Two lamps light the way for an underwater robot. Each stands out from an upright plate and is held by two of these pieces, one from above and one from below, so 20 are needed a year.

Measured from the lamp's axis and the plate's front face:
- The lamp has a waist 8.5 mm long that starts at the plate. It is 22 mm in diameter, with flats 20 mm apart at top and bottom. The body on either side is 25 mm.
- The plate has M3 clearance holes at x ±28, y ±4.3 mm.
- Other screw heads on the plate begin 21 mm above the axis and 22 mm below it.
- The lamp weighs 55 g and its lead leaves through the plate. It must not turn or pull out.
- The piece sits in sea water, and must allow a lamp change with hand tools.

The waist can hold the lamp by shape alone, so the clamp is a flat half-collar, laser-cut from 8 mm acrylic, which sea water doesn't corrode. The sheet is 0.5 mm thinner than the waist is long. Cast sheet varies in thickness, at 8 mm by up to 1.2 mm either way, which is more than this takes up. So the sheet must be measured before it is cut: if it is no thicker than 8.4 mm, the clamp still seats on the plate rather than jams against the lamp. The lamp keeps a little end play.

The half-hole is 22.2 mm across with a straight top 10.1 mm from the axis, which meets the lamp's flat and stops it turning. The 25 mm body on either side can't pass.

A pair measures 66 x 38 mm, 2 mm clear of the nearest screw heads, and leaves 8.9 mm of acrylic over the lamp. Each half stops 0.15 mm short of the middle, so the two don't meet before they reach the lamp. The ends are rounded to 17 mm and keep about 3 mm outside the 3.4 mm screw holes; toward the split 2.4 mm is left.

The model, in FreeCAD:

```python
"""Lamp clamp."""

import FreeCAD as App
import Part
from FreeCAD import Vector

BOTH = (-1, 1)
CLEAR = {2.2: 2.6, 3: 3.4, 4: 4.5, 6: 6.6}
LAMP_WAIST = 22
LAMP_FLATS = 20
CLAMP_L, CLAMP_H, CLAMP_R, CLAMP_T, CLAMP_GAP, CLAMP_SCREW = 66, 38, 17, 8, 0.3, (28, 4.3)


def holes(points, d):
    return [Part.makeCylinder(d / 2, CLAMP_T, Vector(x, y, 0)) for x, y in points]


clamp = Part.makeBox(CLAMP_L, (CLAMP_H - CLAMP_GAP) / 2, CLAMP_T,
                     Vector(-CLAMP_L / 2, CLAMP_GAP / 2, 0))
corners = [e for e in clamp.Edges
           if e.BoundBox.ZLength > CLAMP_T / 2 and e.CenterOfMass.y > CLAMP_H / 4]
clamp = clamp.makeFillet(CLAMP_R, corners)

waist = holes([(0, 0)], LAMP_WAIST + 0.2)[0]
flat = Part.makeBox(LAMP_WAIST, 2, CLAMP_T,
                    Vector(-LAMP_WAIST / 2, LAMP_FLATS / 2 + 0.1, 0))  # the lamp's flat
clamp = clamp.cut(waist.cut(flat))

for screw in holes([(s * CLAMP_SCREW[0], CLAMP_SCREW[1]) for s in BOTH], CLEAR[3]):
    clamp = clamp.cut(screw)

result = clamp.removeSplitter()
Part.show(result)
```
